A gas spring swings the stacker's tiller upright when the operator lets go. We need the pin that joins the spring's upper eye to the tiller arm.

The arm has two parallel steel side plates, 4 mm thick, with inner faces 33.5 mm either side of the middle and 8.2 mm holes in line. The eye sits in the middle, 10 mm thick with an 8.1 mm bore, and loose plastic sleeves fill the space beside it. Hands and coat sleeves brush past the arm's outer faces, so nothing may stick out there; between the plates the front is open for tools.

The spring pushes with 300 N extended; allow 400 N pressed in. The spring swings along with the arm, so the eye turns only about 3 degrees on the pin at every use. The pin must stay put through years of hire work and still come out in a workshop. 200 a year.

The pin is loaded in the middle of a 71 mm span between plate centres: 400 N x 71 mm / 4 = 7.1 N m. On 8 mm that is 141 MPa, comfortable for C45.

I start from 8 mm bright bar, which already fits the 8.2 and 8.1 mm holes, so the diameter needs no machining. The bar is sawn, then faced, chamfered 0.5 mm and grooved in a collet, one end after the other. It can slide 0.35 mm until a clip meets its plate and 0.05 mm more in the groove, so a pin of 75 mm, flush with the arm's outer faces while it sits in the middle, could stand out 0.4 mm on one side, where nothing may. I therefore make it 73 mm long, 1 mm short of each face: each end stays at least 0.6 mm below its face, and keeps at least 2.1 mm of its full diameter in the plate.

A head or an outside clip would stand out where hands pass. So the two grooves lie just inside the plates, with a 7 mm floor for E-clips, which go on from the open front. Each clip has 0.35 mm to its plate, enough to take up the spread of a welded arm. The grooves sit close to the plates, where there is little bending. The pin is blackened and greased.

CAD program (FreeCAD, mm):

```python
"""Spring axle."""

import FreeCAD as App
import Part
from FreeCAD import Vector

E_CLIP = (7, 14, 0.9)  # DIN 6799: groove, outside, thickness
ARM_HALF = 37.5
ARM_T = 4
SPRING_PIN = 8
CLIP_PLAY = 0.35


def turned(corners):
    """Revolves corners (radius, height) about the Z axis."""
    points = [Vector(r, 0, z) for r, z in corners]
    profile = Part.Face(Part.makePolygon(points + points[:1]))
    return profile.revolve(Vector(0, 0, 0), Vector(0, 0, 1), 360)


def clipped_pin(half, inside):
    """The corners of a pin for the gas spring, with a DIN 6799 groove inside each of the faces at +-inside."""
    radius, floor, outer = SPRING_PIN / 2, E_CLIP[0] / 2, inside - CLIP_PLAY
    inner = outer - E_CLIP[2] - 0.05
    end = [(radius, inner), (floor, inner), (floor, outer), (radius, outer), (radius, half - 0.5), (radius - 0.5, half), (0, half)]
    return [(r, -z) for r, z in reversed(end)] + end


EYE_PIN = clipped_pin(ARM_HALF - 1, ARM_HALF - ARM_T)  # 1 short of each outer face, as the pin can slide 0.4

result = turned(EYE_PIN)
Part.show(result)
```
